- The piece that holds both main blades of a small RC helicopter and rocks about their long axis, so that one gains pitch as the other loses it.
- Datum: rocking axis, at mast centre.
- Hub inside it: a barrel 7.4 mm across and 9.6 mm long on the rocking axis, with a race in each end and a 0.3 mm shim outside each. A 2 mm pin, 26 mm long, runs through. Below is a neck 6.6 mm across. Rocking must stop at 15 degrees each way.
- Blades: roots 2.7 mm thick, 6.8 mm wide, round-ended, with a 2.1 mm hole 17 mm from the mast. They must swing back in a strike.
- Flybar: 1.6 mm wire, square to the blades, 8 mm above the axis; it turns freely. Round it sits a frame 2.6 mm thick with an opening 10.4 mm along the blades by 10.2 mm, tilting up to 15 degrees.
- Control links: a closed loop 1.6 mm thick stands round each arm, 9.5 mm from the mast, with an opening 8.4 mm wide. It goes on from the blade's end and leans as the piece rocks.
- Loads: 46 N pull per blade, 0.11 N m about the mast, 5 N lift.
- 4,000 a year.

Blade pull is the largest force, and the two blades balance each other through this piece. It is moulded in PA6-GF30.

The body is a 14 x 11.5 x 8.5 mm block, open below. Its pocket is 10.4 mm long at the mouth, and with its draft leaves about 0.1 mm over barrel and shims at the pin. The mouth is 8.7 mm wide, and its edges meet the hub's neck at 15 degrees, so the stop costs no extra part.

Each blade sits between two 1.5 mm jaws under one screw. Friction holds it in flight and lets it swing in a strike. Beside the screw hole the jaws offer 11.7 mm², so 46 N makes 4 MPa. The arms between body and jaws work harder: they are only 4.6 mm round, to clear the links, and have the 2.1 mm pivot hole in them. Half the lift, 2.5 N at three quarters of the 245 mm rotor radius, acts 177 mm out from the body and makes 0.44 N m, or 48 MPa. With pull and drag that is 52 MPa, about half of what damp PA6-GF30 bears, and the blades' pull relieves the bending further. The blade roots also cover the ends of the pivot pin and keep it in.

A tapered turret, 10 mm wide, carries the flybar in a 1.7 mm hole and fits the frame's opening with 0.2 mm of play.

The mould parts on the middle plane. A core from below forms the pocket and a side pin the pivot holes; the blade screws' holes are drilled in a jig.

CAD program (CadQuery, mm):

```python
"""Head. The origin is on the rocking axis, which is the blades' own."""

import cadquery as cq
from math import cos, radians, sin

GLUE = 0.1
RUN = 0.2
CLOSE = 0.1
DRAFT = 0.6
SHIM = 0.3  # one outside each end of the hub's barrel
HUB_D = 6.6
BARREL_D = 7.4
BARREL_L = 9.6
ROCK = 15
PIVOT_D = 2
HEAD_DROP, HEAD_H, HEAD_L, HEAD_W, TURRET_W, BEAM_D = 3.5, 8.5, 14, 11.5, 10, 4.6
BLADE_Z = 144
ROOT_R = 17
ROOT_D = 6.8
ROOT_T = 2.7
JAW_T = 1.5
FLYBAR_Z = 152
FLYBAR_D = 1.6


def head_pocket():
    """Its mouth meets the hub's neck at the end of the rocking."""
    return (
        cq.Workplane("XY", origin=(0, 0, -HEAD_DROP))
        .rect(BARREL_L + 2 * SHIM + RUN, (HUB_D + 2 * HEAD_DROP * sin(radians(ROCK))) / cos(radians(ROCK)))
        .extrude(HEAD_DROP + BARREL_D / 2 + 0.25, taper=DRAFT)
    )


drilled = True

flybar, jaws = FLYBAR_Z - BLADE_Z, ROOT_T + 2 * JAW_T
roots = [(ROOT_R, 0), (-ROOT_R, 0)]

side = cq.Sketch().rect(HEAD_L, HEAD_H).vertices(">Y").fillet(2)
head = (
    cq.Workplane("XZ", origin=(0, 0, HEAD_H / 2 - HEAD_DROP))
    .placeSketch(side)
    .extrude(HEAD_W / 2, both=True, taper=DRAFT)
)

# the flybar turns in it
turret = (
    cq.Sketch()
    .polygon([
        (-4.5, HEAD_H - HEAD_DROP - 0.5),
        (4.5, HEAD_H - HEAD_DROP - 0.5),
        (2, flybar + 2),
        (-2, flybar + 2),
        (-4.5, HEAD_H - HEAD_DROP - 0.5),
    ])
    .vertices(">Y")
    .fillet(1.5)
)
head = head.union(cq.Workplane("XZ").placeSketch(turret).extrude(TURRET_W / 2, both=True, taper=DRAFT))

head = head.union(cq.Workplane("YZ").circle(BEAM_D / 2).extrude(ROOT_R - 4, both=True))
head = head.union(
    cq.Workplane("XY").rarray(2 * ROOT_R - 2.6, 1, 2, 1).slot2D(8.6, 6).extrude(jaws / 2, both=True)
)

head = head.cut(cq.Workplane("XY").pushPoints(roots).box(ROOT_D + 0.6, 8, ROOT_T))
if drilled:
    head = head.cut(cq.Workplane("XY").pushPoints(roots).circle((2 + GLUE) / 2).extrude(jaws / 2, both=True))

head = head.cut(head_pocket())
head = head.cut(cq.Workplane("YZ").circle((PIVOT_D + CLOSE) / 2).extrude(ROOT_R, both=True))
head = head.cut(
    cq.Workplane("XZ", origin=(0, 0, flybar)).circle((FLYBAR_D + CLOSE) / 2).extrude(HEAD_W, both=True)
)

result = head
```
